The lid of a small off-road vehicle carries 18 kg of instruments, spread over it, and keeps rain and mud off the joint below. The tub under it is 170 mm wide and 334 mm long. From the tub's centre, M2.5 screws stand 79 mm to each side at 0, 79.5 and 159 mm fore and aft, and on the centre line at 159 mm. Each passes a clinched spacer, 4.2 mm across and 3 mm long, that stands on the tub; a gasket between needs a 1 mm gap. On the tub's sides, screw heads 4.5 mm across stand out 2.5 mm, 4 mm below its top, at 48 and 144 mm fore and aft. Round plates of 26 mm radius stand out 5 mm, centred 29.5 mm below the top at 118.5 mm. Tyres begin 98 mm from the centre line. 300 a year.

A flat lid would let water run straight into the joint, so the long edges fold down as 10 mm skirts that overlap it and stiffen the sheet. At 176 mm overall, each skirt clears the tub's side by 1 mm and the tyre by 10 mm. The ends have no skirt: at the nose it would hit the lamps and the bumper, which reach up beside the lid, and one at the rear alone would leave the nose open. With only the gasket, 3 mm in, rain and mud would reach the joint there. So before the lid is fitted, a 3 mm bead of non-setting butyl sealant goes across both ends of the tub, outside the gasket. The lid squeezes it into the gap, which closes the joint's mouth, and what comes out is wiped off. The bead is renewed whenever the lid comes off.

The thickness is 2 mm: with the 3 mm spacers flush in the top, it leaves the gasket its 1 mm. The load spans 158 mm between screw rows and gives (177 x 158/8) / (334 x 2²/6) = 16 MPa, so DC01 is ample, and it folds well.

The skirts would hit the side screws and the round plates. Notches 5.8 mm high clear them, 7 mm wide at the top over the screws and 22 mm over the plates. They flare by 3.5 mm each side toward the edge. Laser cutting makes them in the flat, and the 4.2 mm spacer holes are drilled in a jig. Powder coating protects the steel outdoors.

The model, in build123d:

```python
"""Deck. The origin is in the middle of its top, 3 mm above the tub's top; y runs fore and aft."""

from build123d import *

WHEELBASE = 237
AXLE_Y = WHEELBASE / 2
TUB_L = 334
RAIL_PITCH = 96
RAIL_SCREWS = [RAIL_PITCH * k for k in (-1.5, -0.5, 0.5, 1.5)]
DECK_W = 176
DECK_T = 2
DECK_R = 2
SKIRT = 10
NOTCH_W, NOTCH_FLARE, NOTCH_H = 7, 3.5, 5.8
AXLE_NOTCH_W = 22  # over each round plate
NOTCHES = [(y, NOTCH_W) for y in RAIL_SCREWS] + [(s * AXLE_Y, AXLE_NOTCH_W) for s in (-1, 1)]
DECK_SCREW_X, DECK_PITCH = 79, 79.5
DECK_SCREW_Y = 2 * DECK_PITCH
DECK_SCREWS = [(s * DECK_SCREW_X, k * DECK_PITCH) for s in (-1, 1) for k in range(-2, 3)] + [(0, s * DECK_SCREW_Y) for s in (-1, 1)]
STANDOFF_HOLE = 4.2


def notch(width):
    """Its corners as (along the skirt, up from the skirt's edge)."""
    return [(-width / 2 - NOTCH_FLARE, 0), (width / 2 + NOTCH_FLARE, 0), (width / 2, NOTCH_H), (-width / 2, NOTCH_H)]


with BuildPart() as deck:
    with BuildSketch(Plane.XZ) as section:
        Rectangle(DECK_W, SKIRT, align=(Align.CENTER, Align.MAX))
        fillet(section.vertices().group_by(Axis.Y)[-1], DECK_R + DECK_T)
        with Locations((0, -DECK_T)):
            RectangleRounded(DECK_W - 2 * DECK_T, 2 * SKIRT, DECK_R, align=(Align.CENTER, Align.MAX), mode=Mode.SUBTRACT)
    extrude(amount=TUB_L / 2, both=True)  # no skirts at the ends: a bead of butyl sealant closes the joint there
    with BuildSketch(Plane.YZ):  # the skirts clear the side screws and the round plates
        for y, width in NOTCHES:
            with Locations((y, -SKIRT)):
                Polygon(*notch(width), align=None)
    extrude(amount=DECK_W, both=True, mode=Mode.SUBTRACT)
    with Locations(*DECK_SCREWS):
        Hole(STANDOFF_HOLE / 2, DECK_T)

result = deck.part
```
